Water chillers stand above the optics of a field machine, each on two cross bearers, and this leg carries one end of a bearer. With the frame's top as datum, the bearer's top is 200 mm up. It is a 50 × 30 × 4 mm channel, open downward, and its end is cut 30° off upright, 124 mm in from a frame member. That member offers an upright side face 150 mm deep, with corners rounded to as much as 12 mm. Hands must reach in under the bearer, so the space below it stays clear. A chiller weighs 70 kg on four legs, and jolts double that, so a leg takes 345 N. Outdoors, under a cover; 360 a year.

An upright post would stand in the way of hands, so the leg slopes outward at 60°, straight from the bearer's end to the member's side. I use the same 50 × 30 × 4 mm channel as the bearer. With both cut at 30° they meet in a clean mitre, backs flush, and the shop saws one stock size.

The other end is cut at 60°, which makes it upright against the member. It lands 15 mm below the frame's top, clear of the rounded corner. A drop of 215 mm at 60° makes the leg 248 mm long.

The load is light. At the mitre 345 N acts 124 mm from the member, or 43 N m, and the channel sees about 25 MPa across its weak axis. Mild steel S235 is ample. There are no holes: both ends are welded.

CAD program (CadQuery, mm):

```python
"""Trestle leg, drawn lying along x with its back down on z = 0; in place the back looks up and outward.

The mitre to the bearer is at x = 0, and the far end meets the frame member. DECK, TRESTLE_TOP and TRESTLE_FOOT are heights over the ground.
"""

import math
import cadquery as cq

DECK = 1400  # top of the frame
BAY = 1260
BEARER = (50, 30, 4)  # channel
TRESTLE_TOP, TRESTLE_FOOT, TRESTLE_SLOPE = DECK + 200, DECK - 15, 60  # the bearer's top, the leg's upper edge on the member, and the slope in degrees
TRESTLE_LEG_L = (TRESTLE_TOP - TRESTLE_FOOT) / math.sin(math.radians(TRESTLE_SLOPE))


def saw_ends(start, end, start_bevel, end_bevel, w, h):
    """Bar along x between two cuts; a bevel leans the cut toward +x at the top."""
    return (
        cq.Workplane("XZ")
        .polyline([
            (start, 0),
            (end, 0),
            (end + h * math.tan(math.radians(end_bevel)), h),
            (start + h * math.tan(math.radians(start_bevel)), h),
        ])
        .close()
        .extrude(w / 2, both=True)
    )


def channel(section, length):
    """Channel along x, its back on z = 0 and its legs up."""
    w, h, wall = section
    return (
        cq.Workplane("XY")
        .box(length, w, h, centered=(True, True, False))
        .cut(
            cq.Workplane("XY", origin=(0, 0, wall))
            .box(length, w - 2 * wall, h - wall, centered=(True, True, False))
        )
    )


w, h, wall = BEARER
leg = channel(BEARER, BAY).intersect(
    saw_ends(0, TRESTLE_LEG_L, TRESTLE_SLOPE / 2, TRESTLE_SLOPE, w, h)
)

result = leg
```
